- 400 a year, two in each gripper.
- The part joins one sliding jaw to a central pinion. It runs against the back of a guide plate; that face is the datum for depth, and x runs outward from the pinion's axis.
- Jaw: its tongue, 4.97 mm wide from x = 12 to 22.5, stands 1 mm past the datum. A cross key on its end, 3.8 × 1.77 mm at x = 17.25, stands 0.9 mm further. M2.5 threads at x = 14.5 and 20.
- Pinion: 16 teeth, module 0.6, 20°; the rack's reference line lies 4.98 mm beside the axis. Teeth reach from 0.2 to 8.6 mm deep.
- Two other racks cross at right angles and fill the first 4 mm of depth round the pinion, out to x = 9.6.
- The second rack of this kind faces this one, turned 180° about the axis. Its arm lies at the same depth as this one's, 4.38 to 9.6 mm to the other side of the axis, and reaches x = 11.5 when the jaws are fully in.
- Room: 11.5 mm deep, screw heads included, but only 9 mm within 8 mm of the axis; 10.1 mm to the side of the axis, narrowing to 4.5 mm between x = 18.5 and 24.
- Travel 2 mm inward, 6 mm outward. Tooth force up to 167 N.
- Greased, -60 to +200 °C.

This rack has to reach the pinion underneath two others. Its block sits against the guide plate, and its toothed arm starts 4.4 mm deep, which clears the crossing racks by 0.4 mm. The arm is 4 mm thick, so the whole piece is 8.4 mm deep and M2.5 heads still fit in the room.

It is milled from quenched and tempered 420 stainless. The teeth are milled with a form cutter and the arm is hardened for wear. Eight tooth gaps and half a ninth, open at the arm's end, cover 16 mm, enough for 8 mm of travel with teeth in mesh at both ends. At the tooth roots the arm is 3.9 mm deep. The 61 N that pushes the teeth apart, 11.7 mm from the last root, and the 167 N pull bend it to about (61 × 11.7 + 167 × 2.9) / (4 × 3.9² / 6) = 118 MPa. The pull also stretches it, by 167 / (4 × 3.9) = 11 MPa, which makes 129 MPa.

A 5 mm slot takes the jaw's tongue. A cross pocket takes the key and with it the thrust, so the two screws only clamp.

CAD program (CadQuery, mm):

```python
"""Rear rack."""

import math
import cadquery as cq

LEAD = 0.3  # chamfer at the mouth of the tongue's slot
JAW_HOLES = (14.5, 20)
TONGUE_W, KEY_DEEP = 5, 1  # the tongue passes the plate and keys into the rack
TONGUE_OUT = JAW_HOLES[1] + TONGUE_W / 2
CROSS_KEY_X = sum(JAW_HOLES) / 2
CROSS_KEY_W = 1.8
CROSS_KEY_L = 3.8
CROSS_KEY_H = 0.9
KEY_POCKET_DEEP = CROSS_KEY_H + 0.2
MODULE, PINION_Z, PINION_SHIFT = 0.6, 16, 0.3
PITCH_R, RACK_PITCH = MODULE * PINION_Z / 2, math.pi * MODULE
RACK_LINE = PITCH_R + PINION_SHIFT * MODULE
RACK_TIPS = MODULE - RACK_LINE
BACKLASH = 0.03  # taken off every tooth
RACK_T, RACK_STEP = 4, 4.4  # the two pairs of racks cross on two levels
RACK_BACK, RACK_IN, RACK_HALF, RACK_KNEE, RACK_HOLE = 9.6, 12, 4, 12.3, 2.7
RACK_TAIL = 9.5  # the toothed arm ends this far beyond the pinion's axis
RACK_GAPS = range(-5, 4)


def rack_blank(top, depth, arm=True):
    """The block under the jaw and, with arm, the blank for the teeth."""
    block = [(RACK_KNEE, -RACK_BACK), (RACK_KNEE + RACK_BACK - RACK_HALF, -RACK_HALF), (TONGUE_OUT, -RACK_HALF), (TONGUE_OUT, RACK_HALF), (RACK_IN, RACK_HALF)]
    rest = [(RACK_IN, RACK_TIPS), (-RACK_TAIL, RACK_TIPS), (-RACK_TAIL, -RACK_BACK)] if arm else [(RACK_IN, -RACK_BACK)]
    blank = (
        cq.Workplane("XY", origin=(0, 0, top))
        .polyline(block + rest)
        .close()
        .extrude(-depth)
        .edges("|Z and >X")
        .fillet(2)
    )
    for x, y in [block[1], rest[0]] if arm else [block[1]]:
        corner = cq.selectors.NearestToPointSelector((x, y, top - depth / 2))
        blank = blank.edges("|Z").edges(corner).fillet(2.2)
    return blank


def rack_gaps(depth):
    slope = math.tan(math.radians(20))
    half = RACK_PITCH / 4 + BACKLASH / 2
    mouth, floor = half + 1.5 * MODULE * slope, half - 1.25 * MODULE * slope
    gap = cq.Sketch().polygon([
        (-floor, -1.25 * MODULE),
        (floor, -1.25 * MODULE),
        (mouth, 1.5 * MODULE),
        (-mouth, 1.5 * MODULE),
        (-floor, -1.25 * MODULE),
    ])
    return (
        cq.Workplane("XY")
        .pushPoints([(k * RACK_PITCH, -RACK_LINE) for k in RACK_GAPS])
        .placeSketch(gap)
        .extrude(-depth)
    )


drop = RACK_STEP

piece = rack_blank(-drop, RACK_T).union(rack_blank(0, drop, arm=False))
piece = piece.cut(rack_gaps(drop + RACK_T))

wall = [(TONGUE_W / 2, -KEY_DEEP), (TONGUE_W / 2, -LEAD), (TONGUE_W / 2 + LEAD, 0)]
tongue_slot = (
    cq.Workplane("YZ", origin=(TONGUE_OUT, 0, 0))
    .polyline(wall + [(-y, z) for y, z in wall[::-1]])
    .close()
    .extrude(RACK_IN - TONGUE_OUT - 1)
)
key_pocket = (
    cq.Workplane("XY")
    .center(CROSS_KEY_X, 0)
    .slot2D(CROSS_KEY_L + 0.6, CROSS_KEY_W, 90)
    .extrude(-(KEY_DEEP + KEY_POCKET_DEEP))
)
bores = (
    cq.Workplane("XY")
    .pushPoints([(x, 0) for x in JAW_HOLES])
    .circle(RACK_HOLE / 2)
    .extrude(-(drop + RACK_T))
)

result = piece.cut(tongue_slot).cut(key_pocket).cut(bores)
```
